We need the lid of a toy box whose flat top, at z = 80, is the board that the toy plugs into. Datum: centre of the tub's underside, x along the box.

- Tub: shoulder 158.8 x 108.8 mm at z = 48; neck 156.1 x 106.1 up to z = 54. A catch 13 wide in the middle of each long side stands 0.9 off the neck, widest at z = 51.3 to 51.8.
- Sprung pegs, 6.8 mm, catching 7 mm below the top, at (-40.5, ±20), (13.5, ±20), (40.5, 20), (40.5, 40), (-40.5, 40) and (13.5, 40). Pegs of 4.3 mm, same catch depth, at (59, -20) and (59, -10).
- A 7.2 mm coil spring is twisted in 4.5 deep at (30, -40).
- 1.4 mm leads pass below the top near any of these.
- Later toys use other places at the same pitches.
- Each peg pulls with up to 12 N; fingers lift the lid with 10 to 20 N.
- 30,000 a year.

The peg positions share a pitch of 27 by 20 mm, so I fill the whole grid: twenty 7 mm holes, and nine 4.5 mm holes at each end, 10 apart. Later toys then need no new mould. ABS is chosen because its low shrinkage keeps those pitches true.

The top is only 1.6 thick, while the pegs catch 7 mm down. Each hole therefore has a collar below, 7 deep with a 1.3 wall, and the peg's beads spring out behind its end. Slots of 19 x 7 between the holes let the leads through. Four spring seats, 7 across and 4.5 deep, stand at (±30, ±40).

The skirt bows out over the tub's catches, which snap into windows 14 x 3.5. Each window opens into a finger recess whose floor leans in by 7°. That leaves a ledge of 3.4 mm under the hood to lift by. Both long sides are alike, so the lid fits either way round.

The model, in build123d:

```python
"""Lid."""

import math
from build123d import *

DRAFT = 1
FINE_DRAFT = 0.6  # ribs, cores and grooves
PLAY = 0.2
GRIP = 2.8  # pegs and sockets are straight so far, and drafted beyond
LEAD = 0.4  # lead-in of pegs and sockets
PEG_D = 7
SOCKET_D = 9.6
THIN_WALL = 1.3
INNER_R = 0.5
TUB_H = 54
LID_L, LID_W, LID_R, LID_WALL = 160, 110, 7.5, 1.6
LID_Z, EAVE_Z, DECK_Z = 48, 73, 80
EAVE_SLOPE = 42
COLUMN_PITCH, ROW_PITCH, SLOT_L = 27, 10, 19
COLLAR_H, SPRING_SEAT_H = 7, 4.5  # depths of a peg hole and a spring hole
SIDE_HOLE_X, SIDE_HOLE_D = 59, 4.5
SPRING_HOLE_X, SPRING_LEDGE_D = 30, 4.4
EDGE_SLOT_X, EDGE_SLOT_YS, EDGE_SLOT_L, EDGE_SLOT_W = 69, (-30, -18, 18, 30), 5, 6
SEAM_X, SEAM_L, SEAM_W, SEAM_DEEP = 64, 90.5, 1.2, 0.4
DIMPLE_D = 2.5
GROOVE_XS, GROOVE_W, GROOVE_Z, GROOVE_DEEP = (-40, -28.5, 28.5, 40), 6, 65.5, 0.5
RECESS_Z0, RECESS_Z1, RECESS_W0, RECESS_W1, RECESS_R, RECESS_Y = 55.2, 74.3, 24, 28.5, 3, 53.5
RECESS_LEAN = 7  # its floor leans in, and leaves a ledge of 3.4 under the hood to lift by
HOOD_W, HOOD_Z = 31, 75.5
WINDOW_L, WINDOW_Z = 14, 50.6
OVER_NECK_Z = TUB_H + PLAY / 2
COLUMNS = [(k - 1.5) * COLUMN_PITCH for k in range(4)]
PEG_HOLES = [(x, k * 2 * ROW_PITCH) for x in COLUMNS for k in range(-2, 3)]
SLOTS = [(x, (2 * k + 1) * ROW_PITCH) for x in COLUMNS for k in range(-2, 2)]
SIDE_HOLES = [(s * SIDE_HOLE_X, k * ROW_PITCH) for s in (-1, 1) for k in range(-4, 5)]
SPRING_HOLES = [(s * SPRING_HOLE_X, t * 4 * ROW_PITCH) for s in (-1, 1) for t in (-1, 1)]


def tan(degrees):
    return math.tan(math.radians(degrees))


def disc(diameter, at=(0, 0)):
    with BuildSketch() as outline:
        with Locations(at):
            Circle(diameter / 2)
    return outline.sketch


def panel(length, width, radius=0, at=(0, 0)):
    with BuildSketch() as outline:
        with Locations(at):
            RectangleRounded(length, width, radius) if radius else Rectangle(length, width)
    return outline.sketch


def oblong(length, width, at=(0, 0)):
    with BuildSketch() as outline:
        with Locations(at):
            SlotOverall(length, width)
    return outline.sketch


def figure(corners, radius=0, inset=0):
    """A polygon, drawn in by inset, with its corners rounded."""
    with BuildSketch() as outline:
        Polygon(*corners, align=None)
        if inset:
            offset(amount=-inset, kind=Kind.INTERSECTION)
        if radius:
            fillet(outline.vertices(), radius)
    return outline.sketch


def drafted(outline, start, end, lean=DRAFT, edge=0):
    """The outline extruded from z = start to z = end, its sides leaning in; edge rounds the far rim."""
    base = Plane((0, 0, start), z_dir=(0, 0, end - start))
    with BuildPart() as prism:
        extrude(outline.moved(Location((0, 0, start))), abs(end - start), dir=base.z_dir)
        if lean:
            draft([face for face in prism.faces() if abs(face.normal_at().Z) < 0.5], base, lean)
        if edge:
            fillet(prism.faces().sort_by(Axis(base.origin, base.z_dir))[-1].edges(), edge)
    return prism.part


def turned(profile):
    """A body of revolution about z, through (radius, z) corners."""
    with BuildPart() as body:
        with BuildSketch(Plane.XZ):
            Polygon(*profile, align=None)
        revolve(axis=Axis.Z)
    return body.part


def socket(diameter, mouth, floor, grip=GRIP):
    """The room of a socket: a lead-in, straight where it grips, then drafted."""
    r, way, depth = diameter / 2, math.copysign(1, floor - mouth), abs(floor - mouth)
    side = [(r + 0.6 * LEAD, 0), (r, LEAD), *[(r, grip)] * (depth > grip), (r - max(depth - grip, 0) * tan(DRAFT), depth)]
    return turned([(0, mouth), *[(x, mouth + way * z) for x, z in side], (0, floor)])


def core_hole(diameter, mouth, floor):
    return drafted(disc(diameter), mouth, floor, FINE_DRAFT)


QUARTER = Rotation(0, 0, 90)
LEFT_AND_RIGHT = [QUARTER, Rotation(0, 0, -90)]
FRONT_AND_BACK = [Rotation(0, 0, 0), Rotation(0, 0, 180)]


def lid_form(inset):
    """The lid's outside, or a surface that lies inset within it."""
    eave = EAVE_Z - 0.4 * inset
    lean = (eave - LID_Z) * tan(DRAFT)
    with BuildPart() as form:
        add(drafted(panel(LID_L - 2 * inset, LID_W - 2 * inset, LID_R), LID_Z, eave))
        add(drafted(panel(LID_L - 2 * (inset + lean), LID_W - 2 * (inset + lean), LID_R - lean), eave, DECK_Z - inset, EAVE_SLOPE))
    return form.part


def latch_openings(reach):
    """Finger recess and catch window of the lid's front, from reach outside its middle inward."""
    recess = figure([(-RECESS_W0 / 2, RECESS_Z0), (RECESS_W0 / 2, RECESS_Z0), (RECESS_W1 / 2, RECESS_Z1), (-RECESS_W1 / 2, RECESS_Z1)])
    with BuildSketch() as outline:
        add(recess)
        fillet(outline.vertices().group_by(Axis.Y)[0], RECESS_R)
    with BuildPart() as scoop:
        add(Plane.XZ.location * drafted(outline.sketch, reach, LID_W / 4, 0))
        split(bisect_by=Plane((0, -RECESS_Y, RECESS_Z0), z_dir=(0, -1, tan(RECESS_LEAN))))
    with BuildPart() as window:  # it opens into the recess, whose floor stands on the tub's neck
        for top, depth in ((OVER_NECK_Z, LID_W / 2 - LID_WALL - 0.4), (RECESS_Z0, RECESS_Y)):
            add(drafted(panel(WINDOW_L, top - WINDOW_Z, 0, (0, (top + WINDOW_Z) / 2)), reach, depth, 0))
        fillet(window.edges().filter_by(Axis.Z).group_by(Axis.Y)[0], INNER_R)
    return [scoop.part, Plane.XZ.location * window.part]


def lid_grooves(half):
    """Four shallow grooves over the eave of a side that lies half from the middle, turned to the front."""
    with BuildPart() as cutters:
        for x in GROOVE_XS:
            with BuildSketch(Plane.XZ.offset(half + 1)) as outline:
                Polygon((x - GROOVE_W / 2, GROOVE_Z), (x + GROOVE_W / 2, GROOVE_Z), (x + GROOVE_W / 2 + 0.3, DECK_Z + 1), (x - GROOVE_W / 2 - 0.3, DECK_Z + 1), align=None)
                fillet(outline.vertices().group_by(Axis.Y)[0], GROOVE_W / 2 - 0.4)
            extrude(amount=-10)
        with Locations((0, GROOVE_DEEP + LID_W / 2 - half, 0)):
            add(lid_form(0), mode=Mode.SUBTRACT)
    return cutters.part


under, seat = DECK_Z - COLLAR_H, DECK_Z - SPRING_SEAT_H
recess_back = LID_WALL - RECESS_Y + (DECK_Z - RECESS_Z0) * tan(RECESS_LEAN)
with BuildPart() as lid:
    add(lid_form(0))
    with BuildPart():  # hoods over the finger recesses
        add(drafted(panel(LID_L, LID_W, LID_R), LID_Z, HOOD_Z))
        add(drafted(panel(HOOD_W + 0.2, LID_W + 10), EAVE_Z - 3, HOOD_Z), mode=Mode.INTERSECT)
    with BuildPart(mode=Mode.SUBTRACT):  # the room inside, less what hangs into it
        add(lid_form(LID_WALL))
        with Locations(*FRONT_AND_BACK):
            add(drafted(panel(HOOD_W + 2.5, 20, 3.5, (0, recess_back - 10)), DECK_Z, OVER_NECK_Z, RECESS_LEAN), mode=Mode.SUBTRACT)
        with Locations(*PEG_HOLES):
            add(drafted(disc(SOCKET_D), DECK_Z, under), mode=Mode.SUBTRACT)
        with Locations(*SPRING_HOLES):
            add(drafted(disc(SOCKET_D - 0.2), DECK_Z, seat - THIN_WALL), mode=Mode.SUBTRACT)
        with Locations(*SIDE_HOLES):
            add(drafted(disc(SIDE_HOLE_D + 2.6), DECK_Z, under), mode=Mode.SUBTRACT)
    with Locations(*FRONT_AND_BACK):  # the back like the front
        add([*latch_openings(LID_W), lid_grooves(LID_W / 2)], mode=Mode.SUBTRACT)
    with Locations(*LEFT_AND_RIGHT):
        add(lid_grooves(LID_L / 2), mode=Mode.SUBTRACT)
    with Locations(*PEG_HOLES):
        add(socket(PEG_D, DECK_Z, under), mode=Mode.SUBTRACT)
    with Locations(*SPRING_HOLES):
        add([socket(PEG_D, DECK_Z, seat), core_hole(SPRING_LEDGE_D, seat, seat - 2)], mode=Mode.SUBTRACT)
    with Locations(*SIDE_HOLES):
        add(socket(SIDE_HOLE_D, DECK_Z, under), mode=Mode.SUBTRACT)
    with Locations(*SLOTS):
        add(drafted(oblong(SLOT_L, PEG_D), DECK_Z, seat), mode=Mode.SUBTRACT)
    with Locations(*[(s * EDGE_SLOT_X, y) for s in (-1, 1) for y in EDGE_SLOT_YS]):
        add(drafted(panel(EDGE_SLOT_L, EDGE_SLOT_W, 1), DECK_Z, DECK_Z - LID_WALL), mode=Mode.SUBTRACT)
    with GridLocations(2 * SEAM_X, 0, 2, 1):
        add(drafted(panel(SEAM_W, SEAM_L), DECK_Z, DECK_Z - SEAM_DEEP, 10), mode=Mode.SUBTRACT)
    with GridLocations(2 * EDGE_SLOT_X, 8 * ROW_PITCH, 2, 2):
        add(drafted(disc(DIMPLE_D), DECK_Z, DECK_Z - SEAM_DEEP, 10), mode=Mode.SUBTRACT)

result = lid.part
```
